This closure seals a 100 mL glass laboratory bottle and is opened daily in wet gloves. All heights are from the glass rim.

- **Neck:** GL45 thread, 4 mm pitch, from 6.8 to 18.8 below; the closure's own thread must be 45.15–45.55 major and 42.45–42.85 minor. Bore 30 ±0.3 with a 1.5 mm rounded mouth. The rim is flat from 33 to 37 diameter.
- **Drip ring round the lip:** 40.6 across, top 0.3 above.
- **Glass bead:** about 42 across at 23.1 below, widening to 50 at 25.6. Don't touch it.
- **Room:** 57 mm across, 2.8 mm above.

It must hold 0.3 bar, bear 3.4 N m, come off within three turns and vent after one, even if thread play swallows 1 mm. Steam is up to 140 °C, vented; storage goes down to −40 °C. Contents may touch no metal or glue. Cost is tight, so avoid loose parts. Yearly need: 300,000.

A loose liner would add a part, so the seals are moulded in one with the cap, in PP, which bears the steam.

A plug enters the bore. Its crest is 30.5 mm across, 2.4 mm below the rim, giving 0.25 mm of squeeze a side. The wall is 0.4 mm at the tip, so it bends. The tip ends 3.1 mm down; one turn less 1 mm of play lifts it 3 mm, into the rounded mouth, where it vents. A ridge 0.4 mm wide at 35 mm diameter stops on the rim and seals when cold shrinks the plug.

The thread, drawn plain at 45 mm but moulded at 45.3, starts 16.8 mm below the rim and so lets go after 2.5 turns. It runs up to the ceiling so that its core can unscrew. The centre core draws first, giving the plug room to bend off its 0.2 mm undercut. The ceiling clears the drip ring by 0.3 mm, and the skirt ends 23 mm down, clear of the bead. Forty ribs give grip, above a plain 54.4 mm band.

CAD program (build123d, mm):

```python
"""Cap, open end down at Z = 0; the glass rim is at Z = 23 (LAND_Z).

HEIGHT, THREAD_TOP, RIM_Z and CAP_Z are heights from the bottle's foot.
"""

from build123d import *

INCH = 25.4
HEIGHT = 4.0 * INCH
THREAD_D = 45
PITCH = 4
THREAD_R = THREAD_D / 2
THREAD_TOP = 92
TURNS = 2.5  # from seated to free
RIM_Z = 98.8
BORE_R = 15
DRAFT = 0.6  # degrees
CAP_HIGH, CAP_EDGE = 25.8, 0.4
CAP_Z = HEIGHT - CAP_HIGH
BAND_R, BAND_HIGH = 27.2, 6
GRIP_R, GRIP_HIGH = 26.3, CAP_HIGH - BAND_HIGH
RIBS, RIB_R, RIB_PROUD, RIB_ROOT = 40, 1.6, 0.9, 0.6
CAP_DEEP, MOUTH_R = 23.6, 24.3  # GL45 cap
CAP_THREAD_Z = THREAD_TOP - TURNS * PITCH - CAP_Z
LAND_R, LAND_WIDE, LAND_Z = 17.5, 0.4, RIM_Z - CAP_Z  # a narrow ridge that the thread draws onto the rim: stop and second seal
SQUEEZE = 0.25  # a side, of the plug's crest in the bore; the scatter of both takes 0.2 at most
SEAL_R, SEAL_Z = BORE_R + SQUEEZE, CAP_DEEP - 3  # GL45 seal, 3 under the ceiling
PLUG_R, PLUG_WALL, PLUG_Z = SEAL_R - 0.2, 0.4, SEAL_Z - 0.7  # thin, to turn in a tight bore, and short, so that one turn vents it
PLUG_BORE_R = PLUG_R - PLUG_WALL
CAP_INSIDE = [
    (0, 0), (MOUTH_R, 0), (MOUTH_R - 0.3, CAP_THREAD_Z - 2, 1),  # lead-in
    (THREAD_R, CAP_THREAD_Z), (THREAD_R, CAP_DEEP, 1),  # GL45 thread, up to the ceiling so that its core unscrews
    (LAND_R + 2 * LAND_WIDE, CAP_DEEP, 0.5), (LAND_R + LAND_WIDE / 2, LAND_Z),
    (LAND_R - LAND_WIDE / 2, LAND_Z), (LAND_R - 2 * LAND_WIDE, CAP_DEEP, 0.5),  # land
    (PLUG_R, CAP_DEEP, 0.4), (PLUG_R, SEAL_Z + 0.8, 1), (SEAL_R, SEAL_Z + 0.1), (SEAL_R, SEAL_Z - 0.1),  # plug
    (PLUG_R, PLUG_Z), (PLUG_BORE_R, PLUG_Z), (PLUG_BORE_R - 0.05, CAP_DEEP, 0.5), (0, CAP_DEEP),
]


def turned(section):
    """The solid of a half section about Z."""
    with BuildPart() as solid:
        with BuildSketch(Plane.XZ) as sketch:
            Polygon(*[corner[:2] for corner in section], align=None)
            for r, z, rounding in (corner for corner in section if len(corner) == 3):
                fillet(sketch.vertices().sort_by_distance((r, z, 0))[0], rounding)
        revolve(axis=Axis.Z)
    return solid.part


with BuildPart() as cap:
    with BuildSketch():
        Circle(BAND_R)
    extrude(amount=BAND_HIGH, taper=DRAFT)
    fillet(cap.edges().group_by(Axis.Z)[-1], CAP_EDGE)
    with BuildSketch(Plane.XY.offset(BAND_HIGH)) as grip:
        Circle(GRIP_R - RIB_PROUD)
        with PolarLocations(GRIP_R - RIB_R, RIBS):
            Circle(RIB_R)
        fillet(grip.vertices().group_by(SortBy.DISTANCE)[0], RIB_ROOT)
    extrude(amount=GRIP_HIGH, taper=DRAFT)
    fillet(cap.edges().group_by(Axis.Z)[-1], CAP_EDGE)
    add(turned(CAP_INSIDE), mode=Mode.SUBTRACT)

result = cap.part
```
